- 80 a year, four per machine. Two carry the tilt axis of a heavy lance and two carry a swivel at its tail.
- Each sits in one end of a steel hub: bore 105 mm, 72 mm deep from the hub's end face (the datum).
- At one end of the swivel's hub a rim, 126 mm inside, stands 12 mm out from the end face, round the bush.
- Shafts: 89.7 mm on the tilt axis, 89.8 mm in the swivel.
- A shaft collar or end plate, 124 mm across or more, faces the hub's end at 8.5 mm. Side thrust has to be taken there.
- Worst load: about 125 kN radially on one tilt bush, swinging 32° at 4°/s. The swivel turns 340° at 45°/s under about 1 kN.
- Grease is held in the hub between the two bushes. Grit and water outside.

The motion is slow and swinging under a high load, with grease and grit about. That suits a plain bronze bush better than rollers, which would dent while standing still. Over 90 x 70 mm the 125 kN make 20 MPa, which phosphor bronze bears at this speed as long as grease reaches the loaded side.

The bush is turned in one piece with a flange 124 mm across and 8 mm thick. The flange takes the side thrust and leaves 0.5 mm to the collar. The body is 105.1 mm, a press fit in the 105 bore. Pressing closes the 90 mm bore by nearly as much, so about 0.2 mm of play is left on the tilt shaft and 0.1 mm in the swivel. One size therefore serves both places.

The body is 70 mm long, so it stops 2 mm short of the seat's floor and the flange seats first. Chamfers of 1 mm lead it into the hub and the shaft into it.

With a plain bore, the loaded side on the tilt axis would run dry and score. The bore therefore has 12 lengthwise grooves, 4 mm wide, 1.5 mm deep and 30° apart, open at the inner end and stopping 12 mm short of the flange's outer face. They are planed in the lathe, and end in a ramp where the tool draws out. Each point of the tilt shaft then passes a groove in a full swing of 32°. The grooves take 17% of the bore, which raises the 20 MPa to 24 MPa; the bronze still bears that.

CAD program (CadQuery, mm):

```python
"""Journal bush."""

import cadquery as cq

JOURNAL_D = 90
JOURNAL_BUSH_D = 105
JOURNAL_BUSH_L = 70
JOURNAL_FLANGE = 8
GROOVES, GROOVE_W, GROOVE_H = 12, 4, 1.5  # for grease
GROOVE_STOP = 12  # from the flange's outer face


def make_journal_bush():
    """Of the tilt axis and of the tail swivel. Its grooves lead grease from the inner end to the loaded side."""
    seat = JOURNAL_BUSH_D / 2 + 0.05
    bore, start, stop = JOURNAL_D / 2, -JOURNAL_BUSH_L - 1, JOURNAL_FLANGE - GROOVE_STOP
    groove = (
        cq.Workplane("XZ")
        .polyline([(bore - 1, start), (bore + GROOVE_H, start), (bore + GROOVE_H, stop - 4 * GROOVE_H), (bore - 1, stop + 4)])  # ramp of 1 in 4
        .close()
        .extrude(GROOVE_W / 2, both=True)
    )
    part = (
        cq.Workplane("XZ")
        .polyline([
            (bore, -JOURNAL_BUSH_L + 1),
            (bore + 1, -JOURNAL_BUSH_L),
            (seat - 1, -JOURNAL_BUSH_L),
            (seat, -JOURNAL_BUSH_L + 1),
            (seat, 0),
            (62, 0),
            (62, JOURNAL_FLANGE - 0.5),
            (62 - 0.5, JOURNAL_FLANGE),
            (bore + 1, JOURNAL_FLANGE),
            (bore, JOURNAL_FLANGE - 1),
        ])
        .close()
        .revolve(360, (0, 0, 0), (0, 1, 0))
    )
    for i in range(GROOVES):
        part = part.cut(groove.rotate((0, 0, 0), (0, 0, 1), i * 360 / GROOVES))
    return part


result = make_journal_bush()
```
